- Anchors one end of the instep strap that holds a wearer's shoe on an exoskeleton's sole.
- Datum: the foot's centre line on top of the sole plate; y outward, z up, x along the foot from the lug's middle.
- Sole plate: two M4 threads at y = 40, x = ±7.
- A hard spacer lies on the plate and leaves a tunnel 44 wide and 5 high, from y = 32 outward. Its edge reaches y = 54.6.
- Strap: 18 wide and 2.5 thick, on the outer side, turning on an M4 screw at z = 25, x = 0. The screw's head is inside, beside the shoe.
- Load: 250 N upward at the strap's screw.
- Shoes, damp and road dirt. 80 a year, for both sides of both feet.

It is an angle of 2 mm stainless 304, laser-cut and bent once, because it sits in dirt and is scraped by shoes. The inside bend radius is 2 mm.

The foot is 42 wide, to fit the 44 tunnel, and reaches in to y = 33. With 2.2 mm screw heads on it the stack is 4.2 high, under the 5 allowed. The upright's inner face stands at y = 55, just clear of the spacer's edge.

The pull bends the foot at the edge of the screw heads, 14.4 mm from the strap's middle. 250 N × 14.4 mm on 42 × 2² / 6 = 28 mm³ gives about 129 MPa, under two thirds of what 304 yields at.

Above z = 17 the upright narrows toward 18 mm at its top, z = 34, with 8 mm rounds, so that nothing sharp stands beside the strap. The shape is symmetrical, so one lug fits all four places. Two 3 mm holes lie lower in the upright.

CAD program (FreeCAD, mm):

```python
"""Strap lug. X points outward from the foot's centre line, Y up from the floor, which lies 10 below the top of the sole plate, and Z along the foot: the brief's y, z + 10 and x."""

import math
import FreeCAD as App
import Part
from FreeCAD import Vector

LEFT, RIGHT = 1, -1
SIDES = (LEFT, RIGHT)
CLEAR = {3: 3.4, 4: 4.5, 5: 5.5, 6: 6.6}


def polar(r, angle, about=(0, 0)):
    return (about[0] + r * math.cos(math.radians(angle)), about[1] + r * math.sin(math.radians(angle)))


TREAD_T, SOLE_T, SPACER_T, INSOLE_T = 4, 6, 9, 2
SOLE_TOP = TREAD_T + SOLE_T
FOOT_TOP = SOLE_TOP + SPACER_T + INSOLE_T
HEEL_T = 2
LUG_X = -95
LUG_Y = 57
LUG_W = 42
LUG_TIP = 18
LUG_EYE = 35
LUG_REACH = 24
LUG_HOLE = (13, 25)
LUG_SCREWS = [(LUG_X + x, way * (LUG_Y - 17)) for x in (7, -7) for way in (1, -1)]


def foot_tab(reach, wall, top, width):
    """A tab that lies on the sole plate and turns up at its edge."""
    r = 1.5 * HEEL_T
    inner, outer = r - HEEL_T / 2, r + HEEL_T / 2
    x, y = wall - r, SOLE_TOP + outer

    def at(px, py):
        return Vector(px, py, -width / 2)

    edges = [
        Part.LineSegment(at(reach, y - outer), at(x, y - outer)),
        Part.Arc(at(x, y - outer), at(*polar(outer, -45, (x, y))), at(x + outer, y)),
        Part.LineSegment(at(x + outer, y), at(x + outer, top)),
        Part.LineSegment(at(x + outer, top), at(x + inner, top)),
        Part.LineSegment(at(x + inner, top), at(x + inner, y)),
        Part.Arc(at(x + inner, y), at(*polar(inner, -45, (x, y))), at(x, y - inner)),
        Part.LineSegment(at(x, y - inner), at(reach, y - inner)),
        Part.LineSegment(at(reach, y - inner), at(reach, y - outer)),
    ]
    profile = Part.Face(Part.Wire([e.toShape() for e in edges]))
    return profile.extrude(Vector(0, 0, width))


top, (hole_x, hole_z) = LUG_EYE + 9, LUG_HOLE
lug = foot_tab(LUG_Y - LUG_REACH, LUG_Y - HEEL_T / 2, top, LUG_W)

flank = [(LUG_W / 2, 0), (LUG_W / 2, hole_z + 2), (LUG_TIP / 2, top)]
outline = [Vector(0, y, z) for z, y in flank + [(-z, y) for z, y in flank[::-1]]]
face = Part.Face(Part.makePolygon(outline + outline[:1]))
blank = face.extrude(Vector(2 * LUG_Y, 0, 0))
corners = [e for e in blank.Edges if e.BoundBox.XLength > LUG_Y and e.CenterOfMass.y > 1]
lug = lug.common(blank.makeFillet(8, corners))

bores = [Part.makeCylinder(CLEAR[4] / 2, 2 * LUG_Y, Vector(0, LUG_EYE, 0), Vector(1, 0, 0))]
bores += [Part.makeCylinder(3 / 2, 2 * LUG_Y, Vector(0, hole_z, way * hole_x), Vector(1, 0, 0)) for way in SIDES]
bores += [Part.makeCylinder(CLEAR[4] / 2, FOOT_TOP, Vector(y, 0, x - LUG_X), Vector(0, 1, 0)) for x, y in LUG_SCREWS[::2]]
for bore in bores:
    lug = lug.cut(bore)

result = lug
Part.show(result)
```
